- Holds one side of a removable battery door flush in the rear wall of a robot's plastic base cover.
- Datum: centre of the door opening on the wall's outer face; x across, y up the wall.
- Cover: ABS, 3 mm thick, opening edges at x = ±140. Behind it the wall is flat out to x = ±175, from its lower edge at y = −65 up to y = 80.
- Door: 3 mm sheet, side edges at x = ±139, about 0.4 kg. M4 screws from outside at x = ±129, y = −48 and 64.
- The door comes off at every battery change; allow a 100 N pull.
- Indoors, dry.
- One at each side, 200 a year.

The rail has to bridge the joint between cover and door from behind, and give the door screws a thread that lasts. I cut it from 8 mm 5052 sheet by laser and tap two M4 holes through it, so about 7 mm of a 10 mm screw engages.

It runs from x = 120 to 160. The door rests on 19 mm of it, and 20 mm is left to bond behind the cover. That bond is 20 × 136 = 2,720 mm². The screws pull at x = 129, 21 mm from its middle, so the whole 100 N on one rail also tilts it with 2,100 N mm: 2,100 / (136 × 20² / 6) = 0.23 MPa at the bond's long edges. The pull itself presses the rail against the cover with 0.04 MPa, which leaves about 0.2 MPa of tension at the outer edge, x = 160. That is still little for a structural adhesive that suits ABS and aluminium.

In height it goes from y = −60 to 76, which keeps it on the flat of the wall and 5 mm above the cover's lower edge. Both holes lie 12 mm from an end, so the rail turned half round fits the other side and one part serves both. The corners have a 4 mm radius.

The part in build123d (millimetres):

```python
"""Door rail. Half of it is bonded behind the top cover; the door lies on the other half"""

from itertools import groupby
from typing import NamedTuple
from build123d import *

LEAD = 0.4
PITCH = {2: 0.4, 2.5: 0.45, 3: 0.5, 4: 0.7, 5: 0.8, 6: 1, 8: 1.25, 10: 1.5}
CLEARANCE = {2: 2.4, 2.5: 2.9, 2.9: 3.3, 3: 3.4, 4: 4.5, 5: 5.5, 6: 6.6, 8: 9, 10: 11}
HEAD = {2: 3.8, 2.5: 4.5, 2.9: 5.6, 3: 5.5, 4: 7, 5: 8.5, 6: 10, 8: 13, 10: 16}  # ISO 4762; 2.9 is the screw for plastics
SUNK_HEAD = 2.24  # ISO 10642, in thread diameters
X = (1, 0, 0)
Y = (0, 1, 0)
Z = (0, 0, 1)
NZ = (0, 0, -1)
UP = (Align.CENTER, Align.CENTER, Align.MIN)
CUT = Mode.SUBTRACT
DOOR_RAIL = (120, 160, -60, 76, 8)
BASE_WALL = 3


class Bore(NamedTuple):
    """A hole from at along way. kind: drill, countersunk, ream, or tap or seat, which may end in "through". m: the screw that passes or bites; sink: depth of its counterbore."""
    at: tuple
    way: tuple
    d: float
    depth: float
    kind: str = "drill"
    m: float = 0
    sink: float = 0


def clear(spots, way, m, depth, sink=0):
    return [Bore(at, way, CLEARANCE[m], depth, "drill", m, sink) for at in spots]


def tapped(spots, way, m, depth, through=False):
    return [Bore(at, way, m, depth, "tap through" if through else "tap", m) for at in spots]


def countersink(m):
    return round(SUNK_HEAD * m + 0.2, 1)


def frame_at(at, z, x=None):
    return Plane(at, x, z).location if x else Plane(at, z_dir=z).location


def point(frame, at=(0, 0, 0)):
    return tuple(round(v, 9) + 0.0 for v in (frame * Pos(*at)).position)


def heading(frame, way=Z):
    return tuple(round(v, 12) + 0.0 for v in ((frame * Pos(*way)).position - frame.position).normalized())


def moved(frame, holes):
    return [h._replace(at=point(frame, h.at), way=heading(frame, h.way)) for h in holes]


def cut_holes(holes):
    """Threads are plain at the major diameter; under a blind one the tap drill goes three pitches further. A seat has a lead-in."""
    for (d, depth, kind, m, sink), alike in groupby(holes, lambda h: h[2:]):
        with Locations(*[frame_at(h.at, h.way) for h in alike]):
            Cylinder(d / 2, depth, align=UP, mode=CUT)
            if kind.startswith("seat"):
                Cone(d / 2 + LEAD, d / 2, LEAD, align=UP, mode=CUT)
            if kind == "countersunk":
                Cone(countersink(m) / 2, d / 2, (countersink(m) - d) / 2, align=UP, mode=CUT)
            if kind == "tap":
                Cylinder((d - PITCH[m]) / 2, depth + 3 * PITCH[m], align=UP, mode=CUT)
            if sink:
                Cylinder(HEAD[m] / 2 + 0.25, sink, align=UP, mode=CUT)


def profile(*corners):
    """A sketch through corners (u, v) or (u, v, radius)."""
    with BuildSketch() as sketch:
        with BuildLine():
            Polyline(*[c[:2] for c in corners], close=True)
        make_face()
        for c in corners:
            if len(c) > 2 and c[2]:
                fillet(sketch.vertices().sort_by_distance((*c[:2], 0))[0], c[2])
    return sketch.sketch


def oblong(u0, u1, v0, v1, r=0):
    return profile((u0, v0, r), (u1, v0, r), (u1, v1, r), (u0, v1, r))


def slab(sketch, axis, a, b, mode=Mode.ADD, at=Location()):
    """Extrudes a sketch from a to b along x (drawn in y, z), y (drawn in x, z) or z (drawn in x, y)."""
    plane, way = {"x": (Plane.YZ.offset(a), X), "y": (Plane.XZ.offset(-a), Y), "z": (Plane.XY.offset(a), Z)}[axis]
    extrude(at * plane.location * sketch, amount=b - a, dir=heading(at, way), mode=mode)


def under(frame, holes, depth):
    """Tapped through a plate of that thickness, beyond these clearance holes."""
    return [tapped([tuple(Vector(h.at) + Vector(h.way) * h.depth)], h.way, h.m, depth, True)[0] for h in moved(frame, holes)]


def door_screws():
    inner, _, low, high, _ = DOOR_RAIL
    return clear([(s * (inner + 9), y, 0) for s in (1, -1) for y in (low + 12, high - 12)], NZ, 4, BASE_WALL)


def door_rail_holes():
    return under(Location(), door_screws()[:2], DOOR_RAIL[4])


*edges, t = DOOR_RAIL
with BuildPart() as rail:
    slab(oblong(*edges, 4), "z", -BASE_WALL - t, -BASE_WALL)
    cut_holes(door_rail_holes())

result = rail.part
```
